Head casing of an 800 W angle grinder. Datum: where the two shafts cross; x runs forward along the motor, z up the spindle.

- Spindle's top bearing: 6 x 15 x 5 mm, from z = 2 to 7.
- Rotor's front bearing: 8 x 22 x 7 mm, from x = -32.5 to -25.5.
- Bearing cover: 51 mm square, joint at z = -12, 48 mm spigot, four M4 screws on a 40 mm square.
- Motor housing: 68 mm square, joint at x = -45, 63 mm opening, four screws on a 54 mm square.
- Crown gear, 44 mm across, runs in grease below z = -4.
- Pinion on the rotor's shaft, 18.6 mm across, runs in the same grease: from x = -25.5 to -10.8 with its nut.
- Fan, 50 mm, from x = -48 to -37: its air must leave through this part and stay out of the grease.
- Spindle lock: 6 mm pin at y = -12, parallel to the spindle, with a 15 mm button whose top is at z = 23. It mustn't be pressed when the tool lies on its head.
- M8 side handle on either side, 200 N.
- 4,000 a year.

Two bearings at right angles, a grease chamber and an air duct in one piece call for a die casting. I use A380 aluminium, cast along the motor's axis with four slides. It also carries heat away from the gears.

A cast wall surrounds the gears. Fan air passes outside it and leaves by two curved slots, 4 mm wide, in the top and three openings under the head.

Cast surfaces can't hold bearings, so seats and joints carry 0.5 mm of stock. These are machined from two sides. From the cover's side come the joint face, the 48 mm register, the top bearing seat and the lock pin's hole. From the motor's side come the rotor bearing seat, a 62.8 mm spigot and the screw holes. Each bearing is thus cut together with the joint that locates its shaft.

A collar round the lock button stands 1 mm above it, so the tool can't rest on the button. Thick bosses on both sides take 8 mm of M8 thread.

The part in build123d (millimetres):

```python
"""Gear case."""

from functools import cache
from build123d import *

B608 = (8, 22, 7, 12.5)
B696 = (6, 15, 5, 8.9)
UPPER_SEAT_D = B696[1] - 0.012
STOCK = 0.5
CASE_BACK, CASE_SEAT, CASE_FACE, CASE_W, CASE_SPIGOT = -45, -38, -12, 68, 62.8
CASE_SCREWS, COVER_SCREWS, REGISTER_D, FACE_L = 54, 40, 48, 53
CASE_ROWS = [(-44, 33.2, 22, 24, 32.4), (-37.5, 32.6, 20, 23, 31.2), (-30, 31, 15, 20.5, 28.5), (-16, 28.3, 10, 19, 22), (-2, 26.4, 7, 18, 18.3),
             (17, 25.6, 3.5, 16.5, 13.6), (22.5, 25.2, 1.5, 19, 8), (24, 24.6, -2, 20.5, 1.5), (26, 22.5, -3.5, 19, 0)]
DUCTS = [[(-40, 28, 6.6, 16.4, 26.4), (-30, 27.5, 7, 16, 26), (-14, 24.3, 7.6, 15.5, 19)], [(-40, 27, -9.5, 26.5, 10), (-24.8, 26, -9, 25, 9.4)]]
VENTS, VENT_W, VENT_R, VENT_SPAN = (-28, -19.5), 4, 42, 34
OUTLET_R, OUTLET_TOP, OUTLET_W, OUTLET_PITCH = 25, -14, 10, 12.5
SIDE_BOSS, SIDE_BOSS_D = (-18, 32, 1), 17
PANEL, PANEL_DEPTH = [(-14, -15.5), (16, -13.5), (16, 13.5), (-14, 15.5)], 0.5
UPPER_BEARING = 2
LOCK_R = 12
LOCK_D = 6
BUTTON_D = 15
BUTTON_TOP = 23
BUTTON_FLOOR = 11
FRONT_BEARING = -32.5
UP = (Align.CENTER, Align.CENTER, Align.MIN)
DOWN = (Align.CENTER, Align.CENTER, Align.MAX)
FLIP = Rot(180, 0, 0)


def turned(*profile):
    """A solid of revolution about z from (radius, z) corners."""
    with BuildPart() as part:
        with BuildSketch(Plane.XZ):
            Polygon(*profile, align=None)
        revolve(axis=Axis.Z)
    return part.part


def barrel(rows, inset=0, ruled=True):
    """A loft along z through rounded squares."""
    with BuildPart() as part:
        for z, width, radius in rows:
            with BuildSketch(Plane.XY.offset(z)):
                RectangleRounded(width - 2 * inset, width - 2 * inset, radius - inset)
        loft(ruled=ruled)
    return part.part


def tube(outside, bore, length):
    with BuildPart() as part:
        Cylinder(outside / 2, length, align=UP)
        Hole(bore / 2)
    return part.part


def tapped(d, drill, thread, depth):
    """A blind tapped hole along +z."""
    return turned((0, 0), (d / 2, 0), (d / 2, thread), (drill / 2, thread), (drill / 2, depth), (0, depth + 0.3 * drill))


ALONG_X = Rot(0, 90, 0)
SIDES = [Plane((SIDE_BOSS[0], way * SIDE_BOSS[1], SIDE_BOSS[2]), x_dir=(1, 0, 0), z_dir=(0, way, 0)) for way in (1, -1)]


@cache
def case_outside():
    """The gear case as cast, before its rooms are cored."""
    with BuildPart() as part:
        for x, half, shoulder, top, high in CASE_ROWS:
            with BuildSketch(Plane.YZ.offset(x)) as section:
                with BuildLine():
                    Polyline((-top, high), (-half, shoulder), (-half, CASE_FACE - STOCK), (half, CASE_FACE - STOCK), (half, shoulder), (top, high))
                    ThreePointArc((top, high), (0, high + 1.2), (-top, high))
                make_face()
                fillet(section.vertices().sort_by(Axis.Y)[2:], 2.5)
        shell = loft(ruled=True)
        with BuildPart(mode=Mode.SUBTRACT):  # sunk panel for the label
            with BuildSketch(Plane.XY.offset(BUTTON_FLOOR)) as panel:
                Polygon(*PANEL, align=None)
                fillet(panel.vertices(), 1.5)
            extrude(amount=15)
            add(Pos(0, 0, -PANEL_DEPTH) * shell, mode=Mode.SUBTRACT)
        with BuildSketch(Plane.YZ.offset(CASE_SEAT)):  # pockets for the upper screws
            with Locations((0, CASE_SCREWS / 2 + 4)), GridLocations(CASE_SCREWS + 8, 0, 2, 1):
                RectangleRounded(20, 20, 4)
        extrude(amount=30, taper=-1.5, mode=Mode.SUBTRACT)
        with Locations(ALONG_X):
            add(barrel([(CASE_BACK - STOCK, CASE_W, 11), (CASE_SEAT - 1, CASE_W - 0.6, 10.7), (CASE_SEAT, CASE_W - 2.4, 9.8)]))
            add(turned((0, CASE_BACK - 2.5), (31.8, CASE_BACK - 2.5), (32, CASE_BACK), (32, CASE_SEAT), (25.5, -27), (0, -27)))
        with Locations(*SIDES):  # bosses for an M8 side handle
            Cone(SIDE_BOSS_D / 2, SIDE_BOSS_D / 2 - 0.5, 10, align=DOWN)
            Cone(2.6, 3.1, 10, align=DOWN, mode=Mode.SUBTRACT)
        with Locations((0, -LOCK_R, BUTTON_FLOOR - 5)):  # the collar stands over the lock button, so that the tool can't lie on it
            Cone(13.6, 10, BUTTON_TOP - BUTTON_FLOOR + 6, align=UP)
    return part.part


@cache
def gear_room():
    """Room for the gears, round the bosses of the upper bearing and the lock pin"""
    with BuildPart() as part:
        with BuildSketch(Plane.XY.offset(CASE_FACE - STOCK)):
            Circle(23.5)
        with BuildSketch(Plane.XY.offset(1)):
            Circle(22.8)
        with BuildSketch(Plane.XY.offset(7)):
            Circle(20.4)
        with BuildSketch(Plane((1, 0, 15.3)).rotated((0, 14, 0))):
            Circle(15.2)
        loft(ruled=True)
        with Locations((0, 0, UPPER_BEARING)):
            Cone(10, 11, 20, align=UP, mode=Mode.SUBTRACT)
            with Locations((0, -LOCK_R)):
                Cone(5, 5.5, 10, align=UP, mode=Mode.SUBTRACT)
        with Locations((0, -LOCK_R, BUTTON_FLOOR - 2)):
            Cone(10, 10.6, 12, align=UP, mode=Mode.SUBTRACT)
        with Locations((0, 0, UPPER_BEARING)):
            Cone(7.1, 6.8, 4.5, align=UP)
            Cone(6.3, 6, 6, align=UP)
            with Locations((0, 1.5)):
                add(turned((0, 0), (4, 0), (3.4, 12), (2.6, 13.5), (0, 14.2)))
        with Locations((0, 0, CASE_FACE - STOCK)), GridLocations(COVER_SCREWS, COVER_SCREWS, 2, 2):
            Cone(1.55, 1.25, 8, align=UP)
    return part.part


@cache
def air_room():
    """Fan room, rotor bearing boss, the ducts to the vents and three outlets under the head"""
    shoulder = FRONT_BEARING + B608[2] - STOCK
    with BuildPart() as part:
        for duct in DUCTS:
            for x, half, low, top, high in duct:
                with BuildSketch(Plane.YZ.offset(x)) as section:
                    Polygon((-half, low), (half, low), (top, high), (-top, high), align=None)
                    fillet(section.vertices(), 1.5)
            loft(ruled=True)
        add(turned((0, -13), (26.4, -13), (25.6, 1), (23.4, 8), (15, 22), (0, 22)), mode=Mode.SUBTRACT)  # wall round the gears
        with Locations(ALONG_X):
            add(turned((0, -42), (29, -42), (27.8, -10), (0, -10)), mode=Mode.INTERSECT)
            add(turned((0, CASE_BACK - 2.5), (29.5, CASE_BACK - 2.5), (29, CASE_SEAT), (23.5, -29.5), (0, -29.5)))
            add(turned((0, FRONT_BEARING - 1), (13.8, FRONT_BEARING - 1), (14.4, -10), (0, -10)), mode=Mode.SUBTRACT)
            add(turned((0, FRONT_BEARING - 1), (10.6, FRONT_BEARING - 1), (10.3, shoulder), (9.9, shoulder), (9.55, -17), (0, -17)))
        with BuildSketch(Plane.YZ.offset(-33)) as outlets:
            with Locations((0, OUTLET_TOP)), GridLocations(OUTLET_PITCH, 0, 3, 1):
                Rectangle(OUTLET_W, OUTLET_R, align=(Align.CENTER, Align.MAX))
            Circle(OUTLET_R, mode=Mode.INTERSECT)
            fillet(outlets.vertices(), 1.2)
        extrude(amount=6, taper=2)
    return part.part


@cache
def case_openings():
    """Two curved vents and the pocket of the lock button."""
    with BuildPart() as part:
        near, far = VENT_R - VENT_W / 2, VENT_R + VENT_W / 2
        with Locations(*[(x - VENT_R, 0) for x in VENTS]):
            add(turned((near + 0.3, 18), (far - 0.3, 18), (far + 0.4, 38), (near - 0.4, 38)))
        with BuildSketch(Plane.XY.offset(18)):
            Rectangle(2 * VENT_R, VENT_SPAN)
        extrude(amount=20, taper=-2, mode=Mode.INTERSECT)
        with Locations((0, -LOCK_R, BUTTON_FLOOR)):
            Cone(BUTTON_D / 2 + 0.2, BUTTON_D / 2 + 1.4, 27, align=UP)
    return part.part


with BuildPart() as part:
    add(case_outside())
    for room in (gear_room(), air_room(), case_openings()):
        add(room, mode=Mode.SUBTRACT)
    # Machined from the cover's side
    with Locations((0, 0, CASE_FACE)):
        Box(FACE_L, CASE_W, 2, align=DOWN, mode=Mode.SUBTRACT)
        Cylinder(REGISTER_D / 2, 2.5, align=UP, mode=Mode.SUBTRACT)
        with GridLocations(COVER_SCREWS, COVER_SCREWS, 2, 2):
            add(tapped(4, 3.3, 8, 10), mode=Mode.SUBTRACT)
    with Locations((0, 0, UPPER_BEARING)):
        Cylinder(UPPER_SEAT_D / 2, B696[2], align=UP, mode=Mode.SUBTRACT)
    with Locations((0, -LOCK_R, 0)):
        Hole(LOCK_D / 2)
    # Machined from the motor's side
    with Locations(ALONG_X):
        add(Pos(0, 0, CASE_BACK - 3) * tube(2 * CASE_W, CASE_SPIGOT, 3), mode=Mode.SUBTRACT)
        with Locations((0, 0, FRONT_BEARING + B608[2])):
            Cylinder(B608[1] / 2, 10, align=DOWN, mode=Mode.SUBTRACT)
        with Locations((0, 0, CASE_SEAT)), GridLocations(CASE_SCREWS, CASE_SCREWS, 2, 2):
            Cylinder(4.5 / 2, 10, align=DOWN, mode=Mode.SUBTRACT)
    # Drilled and tapped from each flank, for the side handle
    with Locations(*SIDES):
        add(FLIP * tapped(8, 6.8, 8, 10), mode=Mode.SUBTRACT)

result = part.part
```
